- Forms the sealing edge for the outlet ball of a hand oil pump, which keeps the line full between strokes.
- It sits in a brass elbow and is entered from the elbow's threaded end. Datum: that end face.
- The elbow's bore is 6.1 mm for the first 9.5 mm, under a taper thread that must not be swollen. From there it is 6 H7, inside a 12 mm collar that ends at 15 mm.
- The 5 mm steel ball must close on an edge 3.5 mm across, 14.5 mm from the datum. That depth sets the spring's preload and the ball's lift.
- The port outside the datum face is 9 mm wide, with 6 mm free.
- Pressure: 22 bar in test. Held back in the line, it pushes the seat toward the threaded end.
- Mineral oil, 5 to 40 °C.
- 10,000 a year, one to a pump.

A ball seals best on a narrow, true edge, so the 3.5 mm hole is reamed last. The edge lies sunk in a shallow cone, where handling cannot nick it. I turn the seat from C360 brass, which cuts cleanly and is soft enough for a tap on the ball to coin the edge to its shape.

The seat must hold by its own grip: pressure left in the line pushes it back with 28 mm² × 2.2 = 62 N. A band 6.02 mm across and 4 mm long presses into the 6 mm bore. It lies between 10.2 and 14.2 mm from the end face, wholly inside the collar, so the thread stays true. It passes the 6.1 mm part freely, and the rest of the shank is 5.8 mm.

An 8 mm flange, 1 mm thick, meets the end face and stops the pressing. The edge then lies at 14.5 mm without measuring. The flange fits inside the 9 mm port.

CAD program (FreeCAD, mm):

```python
"""Valve seat. Its band grips in the elbow's collar, clear of the thread; the ball seats on a reamed edge, sunk in a cone."""

from math import radians, tan

import FreeCAD as App
import Part
from FreeCAD import Vector

DRILL_TIP = 118
SEAT_D = 3.5
VALVE_BORE = 6
VALVE_CORE = 5.8
VALVE_ROOM = 10.5  # from the spring's foot to the seat's edge
BALL_STOP_HEAD_T = 1
SEAT_BAND, SEAT_LEAD, SEAT_CONE_D, SEAT_FLANGE_D, SEAT_FLANGE_T, SEAT_GRIP = 4, 0.8, 5, 8, 1, 0.02
STUB_L = 9.5
ELBOW_BACK = 3
COLLAR_L = 5.5
ELBOW_W = 14


def slope(angle):
    return tan(radians(angle))


SEAT_SLOPE = slope(90 - DRILL_TIP / 2)
ELBOW_AXIS = STUB_L + COLLAR_L + ELBOW_W / 2
ELBOW_FLOOR = ELBOW_AXIS + ELBOW_W / 2 - ELBOW_BACK
SEAT_L = ELBOW_FLOOR - BALL_STOP_HEAD_T - VALVE_ROOM + (SEAT_CONE_D - SEAT_D) / 2 * SEAT_SLOPE


def profile(corners):
    """A face in the XZ plane through corners (u, v)."""
    points = [Vector(u, 0, v) for u, v in corners]
    return Part.Face(Part.makePolygon(points + points[:1]))


r, core, band = (VALVE_BORE + SEAT_GRIP) / 2, VALVE_CORE / 2, SEAT_L - SEAT_LEAD
seat = profile([(SEAT_D / 2, -SEAT_FLANGE_T), (SEAT_FLANGE_D / 2, -SEAT_FLANGE_T), (SEAT_FLANGE_D / 2, 0), (core, 0), (core, band - SEAT_BAND - SEAT_LEAD),
                (r, band - SEAT_BAND), (r, band), (core, SEAT_L), (SEAT_CONE_D / 2, SEAT_L),
                (SEAT_D / 2, SEAT_L - (SEAT_CONE_D - SEAT_D) / 2 * SEAT_SLOPE)]).revolve(Vector(0, 0, 0), Vector(0, 0, 1), 360)

result = seat
Part.show(result)
```
